This part joins an upright to the vertical slide that sets a torch's height. Datum: upright's face y = 0, forward positive; guide carriage's mounting face x = 0; mid-height z = 0; in mm.

- Upright: M6 screws at x -26 and -45, z ±11, and 6 mm dowels at z 0.
- Guide carriage: centred at y 56, z 0, 32 wide in y and 42.1 long in z over its wipers, M3 threads 25 apart in y and 20 in z.
- The moving plate runs at x 16.
- Lead screw: vertical at x 1, y 18. Its nut has a 14 mm body, 20 long, and a 29 mm flange with M3 holes at ±11 in y.
- Limit switch: M8 x 1, at y 80, z 0, facing +x.
- A 6 mm stop pin at x 6, z 14 stands 14 out, towards -y.
- The motor block reaches forward to y 56, over the guide carriage. It comes down to z 22 and must be stopped 2 lower.
- Peak thrust 300 N on the nut.
- 12 a year.

Nut, guide carriage and switch must keep their places relative to each other, so I mill one block of 6061 that holds all three. Bolted brackets would add joints that shift.

In plan it is a T. The foot, 32 mm deep and 69 mm wide, bolts to the upright and surrounds the nut, with a 14 mm bored seat entered from below. It ends 1 mm short of the moving plate. A 20 mm thick arm reaches forward to the guide carriage, whose M3 screws are sunk 7 mm from the back, and on to the switch.

Thrust acts only 18 mm from the upright, 300 x 18 = 5.4 N m. Over 22 mm that pulls 245 N on a pair of M6 screws. The thrust also acts 36.5 mm to the side of the screws' middle and twists the joint by 300 x 36.5 = 11 N m. Dowels fix the block's position, and 19 mm apart they can bear this alone: 576 + 150 = 726 N on the worse one, 26 MPa in shear.

The block is 40 mm high, so that its top at z 20 is itself the lower stop for a motor block that clears the guide carriage. A flat one doesn't: the guide carriage's wipers stand up to z 21.05, and it would strike them 1.05 mm too soon. I therefore ask the motor block's designer for a relief 2 mm deep in its underside over the guide carriage, from y 39 forward and from x -1 to the moving plate. At the stop the relief's roof is at z 22, 0.95 mm above the wipers, and the rest of the underside lands on this block.

CAD program (CadQuery, mm):

```python
"""Slide head.

The origin here isn't the brief's datum, and forward is -Y:
the brief's x is x + 116 here, its y is 42 - y, and its z is z - 226.
"""

import cadquery as cq

PITCH = {3: 0.5, 6: 1}
CLEARANCE = {3: 3.4}
COUNTERBORE = {3: 6.5}
TIGHT = 0.02
LEAD_IN = 0.4
DOWEL = (6, 20)  # ISO 2338
DOWEL_FITS = (DOWEL[0] - TIGHT, DOWEL[0] + TIGHT)

MINI_TOP = 16  # of the carriage, above the rail's underside
MINI_HOLES = (20, 25)  # pitch along, pitch across

UPRIGHT_Y = 42
HEAD_Z = (206, 246)
HEAD_MID = sum(HEAD_Z) / 2
SLIDE_PLATE_X = -100
SLIDE_PLATE_Y = -46
ARC_RAIL_Y = -14
ARC_SENSOR_Y = -38
HEAD_FACE = SLIDE_PLATE_X - MINI_TOP
LEAD_X = -115
LEAD_Y = 24
LEAD_NUT_D = 14
TRAVEL_PIN_IN = 10
HEAD_PIN = (-110, UPRIGHT_Y, HEAD_Z[1] - 6)
HEAD_BOLTS_X = (-161, -142)


def tapped(body, d, depth):
    """Blind tapped holes: the thread, and the tap drill two pitches deeper."""
    return body.cboreHole(d - PITCH[d], d, depth, depth + 2 * PITCH[d])


back, neck, nose = HEAD_FACE - 20, LEAD_Y - 16, LEAD_X + 14

part = (
    cq.Workplane("XY", origin=(0, 0, HEAD_Z[0]))
    .polyline([
        (back, SLIDE_PLATE_Y), (HEAD_FACE, SLIDE_PLATE_Y), (HEAD_FACE, neck + 2), (nose, neck + 2),
        (nose, UPRIGHT_Y), (-170, UPRIGHT_Y), (-170, neck + 6), (back, neck + 6),
    ])
    .close()
    .extrude(HEAD_Z[1] - HEAD_Z[0])
    # the two inside corners of the neck
    .edges(cq.selectors.BoxSelector(
        (back - 1, neck + 1, HEAD_MID - 1), (HEAD_FACE + 1, neck + 7, HEAD_MID + 1)))
    .fillet(7)
)

# Lead nut: a fitting bore with its lead-in, and its screws
underside = cq.Workplane("YX", origin=(LEAD_X, LEAD_Y, HEAD_Z[0]))
part = (
    part.copyWorkplane(underside)
    .cboreHole(11, LEAD_NUT_D, 22)
    .faces("<Z")
    .edges(cq.selectors.NearestToPointSelector((LEAD_X, LEAD_Y, HEAD_Z[0])))
    .chamfer(LEAD_IN)
)
part = tapped(part.copyWorkplane(underside).pushPoints([(-11, 0), (11, 0)]), 3, 7)

# Travel pin
part = (
    part.copyWorkplane(cq.Workplane("ZX", origin=HEAD_PIN))
    .hole(DOWEL_FITS[0], TRAVEL_PIN_IN + 1)
)

# M8 x 1 for the limit switch
part = (
    part.copyWorkplane(cq.Workplane("ZY", origin=(back, ARC_SENSOR_Y, HEAD_MID)))
    .hole(8)
)

# Arc carriage screws
part = (
    part.copyWorkplane(cq.Workplane("ZY", origin=(back, ARC_RAIL_Y, HEAD_MID)))
    .rarray(MINI_HOLES[0], MINI_HOLES[1], 2, 2)
    .cboreHole(CLEARANCE[3], COUNTERBORE[3], 7)
)

# Slide head screws and dowels
upright_face = cq.Workplane("ZX", origin=(0, UPRIGHT_Y, HEAD_MID))
part = tapped(
    part.copyWorkplane(upright_face).pushPoints([(z, x) for x in HEAD_BOLTS_X for z in (-11, 11)]),
    6, 15,
)
part = (
    part.copyWorkplane(upright_face)
    .pushPoints([(0, x) for x in HEAD_BOLTS_X])
    .hole(DOWEL_FITS[1], DOWEL[1] / 2 + 2)
)

result = part
```
